The moving half of a prosthetic shoulder joint. It swings fore and aft, locks, and carries the arm's sideways hinge.

- Datum: swing axis z, z = 0 on the joint's mounting face; y points up the rotor.
- Two rows of 45 balls, 3 mm, on a 50 mm circle at z 11.02 and 16.02, in fixed outer races.
- Fixed hub inside: radius 18.5, up to z 16. Its foot runs into a fixed floor at z 9.5 with a 1.5 mm radius. Fixed cover outside: radius 23.8, from z 17.5 to 19.6.
- Six radial plungers, z 12 to 16, with tips tapered 30° a side, reach radius 20.9 to lock and 19.2 when free. A stop is needed every 10°, on 2 mm hardened pins.
- Hinge axle across the joint at y 8, z 32, in a 12 mm split bush. The arm's fork is 20 mm wide inside, its floor 16.5 mm from the axle. It swings from straight down to straight up, which takes the cranked arm from 30° inward to 150° outward.
- The hinge holds by friction, adjustable to 29 N m; the lock holds the same.
- A 58 mm dust plate is screwed on at z 23.1.
- 25 a year.

Races, lock and hinge share one piece, so no joint between them can work loose. It is 7075, with the races turned first and the hinge boss milled after.

A flange runs between the ball rows, with a race on each side, so the two rows together take tilt both ways. Inside it the cup has 36 holes for the pins, on a 41.4 mm circle. Each pin is held in the floor and again in a lip below the plungers. It is a beam held at both ends. A plunger's flank presses it 35° off the line of the turn, 30° for the taper and 5° for half the pins' spacing, so without friction it is under 29 / (6 × 0.0207 × cos 35°) = 285 N.

The lip's bottom inner edge has a 0.6 mm chamfer, which clears the radius at the hub's foot by 0.16 mm. With a 0.2 mm chamfer it would foul that radius by 0.06 mm.

The boss is 19.8 mm wide, 0.2 less than the fork. Its eye has 2.4 mm of wall round the bush, but 2.0 at the well for the screw's head and 0.8 beside the screw's hole, and a 1 mm slit. One M5 screw, 9.5 mm from the axle, closes the slit and sets the friction. The boss's far corner has a 5 mm radius, which keeps it within 15.2 mm of the axle and clear of the fork's floor.

Six M2 threads take the dust plate.

The part in FreeCAD (millimetres):

```python
"""Rotor."""

import math
import FreeCAD as App
import Part
from FreeCAD import Vector

AXLE_UP, AXLE_OUT = 8, 32  # abduction axle from the middle of the shoulder's back face
WIRE_BORE = 12
RACE_FLOOR = 9.5
ROTOR_FLOOR = 16.3
ROTOR_TOP = 23.1
BALL_D = 3
BALL_R = 25
BALL_ROWS = (11.02, 16.02)
RACE_PLAY = 0.02
LOCK_PINS, LOCK_PIN_R, LOCK_PIN_Z = 36, 20.7, 9.9
PLUNGER_Z = 12
FACE_SCREW_R = 21.4
FACE_SCREWS = 6
FACE_THREAD = 3.2
BOSS_W = 19.8
BOSS_R = 8.4
BUSH_D = 12
CLAMP_Y, CLAMP_END, CLAMP_SEAT, CLAMP_WELL, CLAMP_WELL_R = 17.5, 22.6, 38.7, 11.6, 1
PITCH = {2: 0.4, 2.5: 0.45, 3: 0.5, 4: 0.7, 5: 0.8}
CLEAR = {2: 2.4, 2.5: 2.9, 3: 3.4, 4: 4.5, 5: 5.5}
UNREAMED = 0.6
X, Y, Z = Vector(1, 0, 0), Vector(0, 1, 0), Vector(0, 0, 1)


def polar(radius, angle):
    return radius * math.cos(math.radians(angle)), radius * math.sin(math.radians(angle))


def circle_of(radius, count, first=0.0):
    return [polar(radius, first + 360 * k / count) for k in range(count)]


def outline(points, u=X, v=Y):
    """A face through points (u, v[, corner]): a positive corner is a chamfer, a negative one a radius."""
    corners = [u * point[0] + v * point[1] for point in points]
    edges, ends = [], []
    for i, p in enumerate(corners):
        corner = points[i][2] if len(points[i]) > 2 else 0
        a = (corners[i - 1] - p).normalize()
        b = (corners[(i + 1) % len(corners)] - p).normalize()
        opening = a.getAngle(b) / 2
        reach = corner if corner >= 0 else -corner / math.tan(opening)
        crown = p + (a + b).normalize() * (-corner * (1 / math.sin(opening) - 1)) if corner < 0 else None
        ends.append((p + a * reach, p + b * reach, crown))
    for (start, end, crown), (following, _, _) in zip(ends, ends[1:] + ends[:1]):
        if crown is not None:
            edges.append(Part.Arc(start, crown, end).toShape())
        elif (end - start).Length > 1e-6:
            edges.append(Part.LineSegment(start, end).toShape())
        if (following - end).Length > 1e-6:
            edges.append(Part.LineSegment(end, following).toShape())
    return Part.Face(Part.Wire(edges))


def turn(points):
    """Revolves an outline of (radius, z[, corner]) about Z."""
    return outline(points, X, Z).revolve(Vector(0, 0, 0), Z, 360)


def pegs(places, d, z0, z1):
    """Cylinders between two heights at points."""
    return [Part.makeCylinder(d / 2, abs(z1 - z0), Vector(x, y, min(z0, z1))) for x, y in places]


def tapped(places, d, mouth, end):
    """Blind threads, with the tap drill's hole two pitches deeper."""
    return pegs(places, d, mouth, end) + pegs(places, d - PITCH[d], end, end - 2 * PITCH[d])


RACE = BALL_D / 2
RACE_IN, RACE_OUT = BALL_R - RACE - RACE_PLAY, BALL_R + RACE + RACE_PLAY
HUB_R = 18.5
LOCK_PIN_HOLES = circle_of(LOCK_PIN_R, LOCK_PINS, 180 / LOCK_PINS)
ROTOR_BLANK = [(0, ROTOR_FLOOR), (LOCK_PIN_R + 1.2, ROTOR_FLOOR), (LOCK_PIN_R + 1.2, PLUNGER_Z - 0.4), (HUB_R + 0.3, PLUNGER_Z - 0.4), (HUB_R + 0.3, RACE_FLOOR + 0.3, 0.6),  # clears the radius at the hub's foot
               (RACE_IN, RACE_FLOOR + 0.3, 0.2), (RACE_IN, BALL_ROWS[0] + RACE + RACE_PLAY, -RACE), (RACE_OUT - 0.4, BALL_ROWS[0] + RACE + RACE_PLAY),
               (RACE_OUT - 0.4, BALL_ROWS[1] - RACE - RACE_PLAY), (RACE_IN, BALL_ROWS[1] - RACE - RACE_PLAY, -RACE), (RACE_IN, ROTOR_TOP), (0, ROTOR_TOP)]
BOSS_SIDE = [(AXLE_UP - BOSS_R, ROTOR_TOP), (CLAMP_END, ROTOR_TOP), (CLAMP_END, AXLE_OUT + BOSS_R, -5), (AXLE_UP - BOSS_R, AXLE_OUT + BOSS_R, -BOSS_R)]
BOSS_FLANK = [(BOSS_W / 2, AXLE_UP - BOSS_R, 0), (BOSS_W / 2, 13.5, -3), (5, CLAMP_END, -4)]
BOSS_PLAN = BOSS_FLANK + [(-x, y, corner) for x, y, corner in BOSS_FLANK[::-1]]
FACE_HOLES, CLAMP_THREAD_END = circle_of(FACE_SCREW_R, FACE_SCREWS), AXLE_OUT - 8.5
SLIT = 1

well = turn([(0, CLAMP_SEAT), (CLAMP_WELL / 2, CLAMP_SEAT, -CLAMP_WELL_R), (CLAMP_WELL / 2, 45), (0, 45)])

rotor = turn(ROTOR_BLANK)
rotor = rotor.cut(pegs([(0, 0)], WIRE_BORE, ROTOR_FLOOR, ROTOR_TOP))
side = outline(BOSS_SIDE, Y, Z).translated(Vector(-BOSS_W / 2, 0, 0)).extrude(Vector(BOSS_W, 0, 0))
boss = side.common(outline(BOSS_PLAN).extrude(Vector(0, 0, 45)))
rotor = rotor.fuse(boss).removeSplitter()
rotor = rotor.cut(Part.makeCylinder(BUSH_D / 2, BOSS_W, Vector(-BOSS_W / 2, AXLE_UP, AXLE_OUT), X))
rotor = rotor.cut(Part.makeBox(BOSS_W, 30 - AXLE_UP, SLIT, Vector(-BOSS_W / 2, AXLE_UP, AXLE_OUT - SLIT / 2)))
rotor = rotor.cut(tapped([(0, CLAMP_Y)], 5, AXLE_OUT, CLAMP_THREAD_END))
rotor = rotor.cut(pegs([(0, CLAMP_Y)], CLEAR[5], AXLE_OUT, CLAMP_SEAT))
rotor = rotor.cut(well.translated(Vector(0, CLAMP_Y, 0)))
rotor = rotor.cut(pegs(LOCK_PIN_HOLES, 2, RACE_FLOOR, LOCK_PIN_Z + 8 + UNREAMED))
rotor = rotor.cut(tapped(FACE_HOLES, 2, ROTOR_TOP, ROTOR_TOP - FACE_THREAD))

result = rotor.removeSplitter()
Part.show(result)
```
